A therapy glove's air hose needs an end that patients can plug into a desk unit with one hand. The unit's socket has an 8 mm bore and a spring latch. Measured from the plug's nose, the latch wants a groove 1.8 mm wide and 5.8 mm across its floor, starting at 9.5 mm; the socket's face is at 14 mm. Sealing is by a standard O-ring, 5.5 × 1.5 mm, ahead of the latch.

The hose is soft PVC, 4 mm bore and 7 mm outside, and gets tugged in use, so it must hold better than the glove's short inner tubes, which sit on one barb crest. The air is at -70 to +130 kPa, and up to 12 l/min flows. Expect 20,000 a year and daily plugging.

Daily plugging calls for a slippery, hard-wearing plastic, so this is acetal, injection moulded round a core pin.

The body is 7.8 mm for the 8 mm socket, with a tapered nose to lead it in. The O-ring's groove starts 3 mm from the nose, is 2 mm wide and has a 5.7 mm floor. That leaves 1.15 mm for a 1.5 mm cord, a squeeze of about 23 %, and stretches the ring slightly so that it stays put. The latch groove is as the socket asks; its 1 mm shoulder holds against 6.5 N of air thrust (50 mm² at 130 kPa) and the tug of the hose.

A 12 mm grip, 2.5 mm thick, stops at the socket's face and gives the fingers an edge. Behind it an 11 mm barb has two 4.9 mm crests. The airway is 2.6 mm at the barb and narrows to 2.1 mm at the nose for draft, which still leaves about 1.75 mm of wall under the O-ring.

The part in FreeCAD (millimetres):

```python
"""Hose plug."""

import math
import FreeCAD as App
import Part
from FreeCAD import Vector

DRAFT = 1
BARB_L, BARB_CONE, BARB_STEM, BARB_CREST, BARB_TIP, AIRWAY = 7, 4, 4.3, 4.9, 4.1, 2.6  # for tube of 4 bore
HOSE_BARB_L = BARB_L + BARB_CONE  # the hose has two crests at each end
LEAN = 0.15
PLUG_D, PLUG_L, GRIP_D, GRIP_L, GROOVE_D, GROOVE_W, GROOVE_AT = 7.8, 14, 12, 2.5, 5.7, 2, 3  # for a thumb-latch socket of 8 bore
LATCH_D, LATCH_W, LATCH_AT = 5.8, 1.8, 9.5  # the groove for that socket's latch plate


def barb(start, length=BARB_L):
    """The outline (x, radius) of a hose barb from its shoulder to its tip."""
    crests = [start + x for x in range(BARB_L - BARB_CONE, length, BARB_CONE)]
    return [(start, BARB_STEM / 2), *[(x, d / 2) for x in crests for d in (BARB_STEM, BARB_CREST)], (start + length, BARB_TIP / 2)]


def turned(outline):
    """A solid round X from its outline (x, radius)."""
    points = [(outline[-1][0], 0), *outline[::-1], (outline[0][0], 0), (outline[-1][0], 0)]
    profile = Part.Face(Part.makePolygon([Vector(x, r, 0) for x, r in points]))
    return profile.revolve(Vector(0, 0, 0), Vector(1, 0, 0), 360)


def airway(start, mouth, bore=AIRWAY):
    """A cored bore along X, with half a degree of draft from its mouth."""
    return [(start, bore / 2 - (mouth - start) * math.tan(math.radians(DRAFT / 2))), (mouth, bore / 2)]


def groove(at, width, diameter):
    return [(at - LEAN, PLUG_D / 2), (at, diameter / 2), (at + width, diameter / 2), (at + width + LEAN, PLUG_D / 2)]


PLUG = [(0, PLUG_D / 2 - 0.8), (1.5, PLUG_D / 2), *groove(GROOVE_AT, GROOVE_W, GROOVE_D), *groove(LATCH_AT, LATCH_W, LATCH_D),
        (PLUG_L, PLUG_D / 2), (PLUG_L + LEAN, GRIP_D / 2), (PLUG_L + GRIP_L - 2 * LEAN, GRIP_D / 2), *barb(PLUG_L + GRIP_L, HOSE_BARB_L)]

body, bore = turned(PLUG), turned(airway(0, PLUG[-1][0]))

result = body.cut(bore)
Part.show(result)
```
